Car doors stand on their hems in three lanes of a roller bed and are pushed along by hand. This roller carries the hem in an outer lane.
- Datum: the hem's middle plane. The hem is 3 mm thick, and its lower edge runs 25 mm above the axis of a fixed steel shaft, 16 mm in diameter.
- The bed's side wall is 26.5 mm outboard. The next lane's roller begins 80.5 mm inboard.
- The hem must find its own way back to the datum and must not climb toward the next door. A door is lifted out by 25 mm and must then clear the roller.
- Load: a door of 25 kg, at worst all on one roller.
- No grease near the doors, and no marks on the hem.
- Twenty-four a year.

Acetal runs dry on a steel shaft and doesn't mark sheet steel, so I turn the roller from acetal rod. The 16.5 mm bore leaves 0.5 mm of play. At 106 mm long it is drilled from both ends, so the drill wanders less.

The groove's floor is 50 mm in diameter, which puts the hem 25 mm above the axis, and 6 mm wide for a 3 mm hem. Sloping flanks on both sides lead a stray hem back down.

The rims differ. Inboard, toward the next door, the rim is 90 mm across and stands 20 mm above the groove; the 25 mm lift still clears it by 5 mm. Outboard there is room for only 26 mm, so the rim is 70 mm across and 10 mm high, with a steeper flank. The wide rim also gives the lathe's chuck a 20 mm band to hold.

CAD program (CadQuery, mm):

```python
"""Edge roller. Its narrow rim is at z = 0, and the hem's middle plane at z = 26."""

import cadquery as cq

BED_ROLLER = (90, 50, 160)
BED_SHAFT = 16
EDGE_RIM, EDGE_GROOVE = 70, 26  # the narrow rim's diameter, and the distance from that end to the groove's middle

EDGE_ROLLER = EDGE_GROOVE + BED_ROLLER[2] / 2

rim, waist, bore, low_rim = BED_ROLLER[0] / 2, BED_ROLLER[1] / 2, BED_SHAFT / 2 + 0.25, EDGE_RIM / 2

# A profile of (radius, z), turned about Z.
result = (
    cq.Workplane("XZ")
    .polyline([
        (bore, 0),
        (low_rim, 0),
        (low_rim, 3),
        (waist, EDGE_GROOVE - 3),
        (waist, EDGE_GROOVE + 3),
        (rim, EDGE_ROLLER - 20),
        (rim, EDGE_ROLLER),
        (bore, EDGE_ROLLER),
    ])
    .close()
    .revolve(360, (0, 0, 0), (0, 1, 0))
)
```
